Background: the copper on each tooth of a 200 V servo motor must be kept off the iron and off the next tooth's coil. One liner serves each side of each coil. Coordinates start at the motor axis, with the tooth along +x, in mm.

Requirements
- Tooth flank at y=2.15, from the back of the tip at x=13.9 to the slot floor at x=23.5; floor corner radius 0.5.
- The next tooth stands 30° round, so the slot's middle is the line at 15°; the neighbouring coil has its own liner beyond it.
- Iron 52 long. An end former continues the flank for 2 at each end.
- Insulation closed all round the coil's side once wound.
- Up to 130 °C, potted afterwards.
- As little slot room lost as possible.
- 1,200,000 a year.

Slot room is copper, so the liner has to be thin: polyester film of 0.25, a material for the 130 °C class. It is formed hot and trimmed with its flaps open; they are folded over the wire after winding.

The section follows the back of the tooth tip, the flank and the slot floor, then closes along the middle of the slot with two flaps. The long flap comes from the floor and runs nearly to the tip. The short one comes from the tip and lies beneath it, and they lap by 2. There is thus film wherever wire could touch iron, and two films lie between neighbouring coils, one from each liner.

The bends have an outer radius of 0.5, which fits the corner at the slot floor.

The liner is 55 long. It stands 1.5 beyond the iron at each end and overlaps the end former there, so no bare edge of the tooth faces the wire.

The part in build123d (millimetres):

```python
"""Slot liner. Stuck to one flank of a tooth. Its flaps stand open for winding and are then folded over the coil's side, where they lap,
so that one film lies between wire and iron everywhere, and two between phases."""

from math import cos, pi, tan
from build123d import *

TEETH, SHEET, SHEETS = 12, 0.5, 104
STACK = SHEET * SHEETS
TOOTH_W = 4.3
TIP_BACK = 13.9
SLOT_FLOOR = 23.5
SLOT_R = 0.5
LINER, LINER_OUT, LINER_LAP, LINER_PLAY = 0.25, 1.5, 2, 0.02  # film; beyond each end of the stack; lap of its flaps; between films


def beside_slot(x, offset):
    """A point that lies so far from the middle of the slot, toward the tooth."""
    return x, x * tan(pi / TEETH) - offset / cos(pi / TEETH)


def liner_path():
    """The corners of the film's middle: short flap, tooth tip, flank, slot floor, long flap."""
    tip, floor, flank = TIP_BACK + LINER / 2, SLOT_FLOOR - LINER / 2, (TOOTH_W + LINER) / 2
    over, under = (LINER + LINER_PLAY) / 2, 1.5 * (LINER + LINER_PLAY)
    return [beside_slot(tip + LINER + LINER_LAP, under), beside_slot(tip, under), (tip, flank), (floor, flank), beside_slot(floor, over), beside_slot(tip + LINER, over)]


corners = liner_path()

with BuildPart() as film:
    with BuildSketch():
        with BuildLine():
            FilletPolyline(*corners, radius=SLOT_R - LINER / 2)
        trace(line_width=LINER)
    extrude(amount=STACK / 2 + LINER_OUT, both=True)

result = film.part
```
